Temporary pipes leave a boring rig through an opening in its front shoe. Just behind it, something must hold them at the right height while they are coupled and pushed.

- Datum: the bore's axis.
- It must centre pipes of 279 and 219.1 mm outside diameter, and drop clear of a 300 mm core bit.
- A jack screw lifts it from below at the middle. The shelf's top lies 180 mm under the axis.
- Guide posts stand 301 mm apart. Their slots take 16 mm shoulder screws with M12 threads, which the saddle carries, and allow 53 mm of travel.
- Pipe ends arrive from either side and may be a few millimetres low.
- It carries up to 2 kN, in grit and water.
- Five are made a year.

One cradle serves both pipes if its height is adjustable. I cut it to a radius of 141 mm, 1.5 mm more than the large pipe's. From its middle setting it rises 1.5 mm to carry that pipe and 31.5 mm for the small one, which rests on its lowest line. Dropped by 18 mm, it clears the 300 mm bit by at least 3 mm.

The body is 300 mm wide, which leaves 0.5 mm at each post, and 68 mm high. Under the cradle 19 mm of steel stand over the jack screw. The 40 mm thickness leaves room for a 15 mm lead-in from each side, sloping at 30 degrees, with a 10 mm land between them. A pipe that arrives low rides up instead of catching.

Each end has two M12 threads, 22 mm deep and 35 mm apart, so the saddle cannot tilt. It is flame-cut from S355, and cradle, lead-ins and both ends are milled. A flame-cut end can stray by a millimetre or more, which would use up the play at the posts, and the shoulder screws need a square face to seat on.

The model, in CadQuery:

```python
"""Saddle."""

import math
import cadquery as cq

PITCH = {6: 1, 8: 1.25, 10: 1.5, 12: 1.75, 16: 2, 20: 2.5}  # ISO metric coarse threads
G14, G38, G12, G34 = 13.157, 16.662, 20.955, 26.441  # ISO 228 pipe threads
PITCH |= {G14: 1.337, G38: 1.337, G12: 1.814, G34: 1.814}
TAP_DRILL = {6: 5, 8: 6.8, 10: 8.5, 12: 10.2, 16: 14, 20: 17.5, G14: 11.8, G38: 15.25, G12: 19, G34: 24.5}
SADDLE_T = 40
SADDLE_W = 300
SADDLE_Z = (-160, -92)
SADDLE_PINS = (-148, -113)
SADDLE_THREAD = 22
SADDLE_R, SADDLE_LEAD, SADDLE_SLOPE = 141, 15, 30  # the cradle, which leads a pipe in from either side


def drilled_depth(d, depth):
    return depth + math.ceil(3 * PITCH[d])


def tapped(body, plane, points, d, depth):
    """A blind tapped hole at each point of the plane."""
    return (
        body.copyWorkplane(cq.Workplane(plane))
        .pushPoints(points)
        .cboreHole(TAP_DRILL[d], d, depth, drilled_depth(d, depth))
    )


SADDLE_FLARE = SADDLE_LEAD * math.tan(math.radians(SADDLE_SLOPE))

cradle = (
    cq.Workplane("XZ")
    .polyline([
        (0, 0),
        (SADDLE_R + SADDLE_FLARE, 0),
        (SADDLE_R, SADDLE_LEAD),
        (SADDLE_R, SADDLE_T - SADDLE_LEAD),
        (SADDLE_R + SADDLE_FLARE, SADDLE_T),
        (0, SADDLE_T),
    ])
    .close()
    .revolve(360, (0, 0, 0), (0, 1, 0))
)

saddle = (
    cq.Workplane("XY", origin=(0, SADDLE_Z[0], 0))
    .box(SADDLE_W, SADDLE_Z[1] - SADDLE_Z[0], SADDLE_T, centered=(True, False, False))
    .cut(cradle)
)
for s in (1, -1):
    side = cq.Plane(origin=(s * SADDLE_W / 2, 0, SADDLE_T / 2), xDir=(0, 1, 0), normal=(s, 0, 0))
    saddle = tapped(saddle, side, [(z, 0) for z in SADDLE_PINS], 12, SADDLE_THREAD)

result = saddle
```
